We need a vent for the right-hand side of a camera drone's tail. It lets warm air out of the battery bay and keeps fingers and twigs away from the pack.

It sits in a four-sided opening in the tail's side wall. Measured aft of the shoulder line and up from the shoulder axes, the opening's corners are (142.9, 62.1), (168.1, 63.1), (168.1, 38.0) and (149.9, 21.8) mm. A frame 1.5 mm wide surrounds it and begins 38.5 mm out from the craft's centre plane. A battery bracket inside reaches 38 mm out, and slides past when the tail is fitted. Nothing limits the part outward.

It carries no load beyond handling and is used in dry weather. The tail is painted grey; the vent should read as a dark panel. Quantity: 120 a year.

At 120 a year a mould is not worth its cost, so I sinter the vent in black PA12, which needs no paint.

The outline follows the opening with 0.1 mm of play all round, or 0.2 mm across. Sintering holds only about ±0.3 mm, so some vents will come out too wide to drop in. Try each one dry, and file the edges that enter the frame until it does; then glue it along them. The back lies 38.5 mm from the centre plane, level with the frame's inner edge and 0.5 mm clear of the bracket.

Eight level slots, 1.7 mm high with 1.7 mm bars between them, give about 210 mm² of opening and are too narrow for a finger. They shorten towards the bottom, where the outline narrows. The bars are about 5.7 mm deep at the top and over 8 mm lower down, so they are stiff although thin. The outer face leans inward towards the top in two flats.

The part in OpenSCAD (millimetres):

```openscad
// Starboard grille.

$fn = 96;

GRILLE = [[143, 62], [168, 63], [168, 38], [150, 22]];  // (y, z)
GRILLE_RADIUS = 1;
GRILLE_FACE = [[36, 20], [47.5, 20], [47, 40], [43, 64], [36, 64]];  // (x, z)

module port_grille() {
    difference() {
        intersection() {
            translate([38.5, 0, 0])
                rotate([90, 0, 90])
                    linear_extrude(50 - 38.5)
                        offset(r = GRILLE_RADIUS)
                            offset(delta = -GRILLE_RADIUS)
                                polygon(GRILLE);
            translate([0, 170, 0])
                rotate([90, 0, 0])
                    linear_extrude(170 - 140)
                        polygon(GRILLE_FACE);
        }
        for (k = [0:7]) {
            z = 59.5 - 3.4 * k;
            y0 = 146.5 + 0.55 * k;
            y1 = 165.5 - 4 * max(k - 5, 0);
            translate([36, y0, z - 1.7])
                cube([50 - 36, y1 - y0, 1.7]);
        }
    }
}

mirror([1, 0, 0]) port_grille();
```
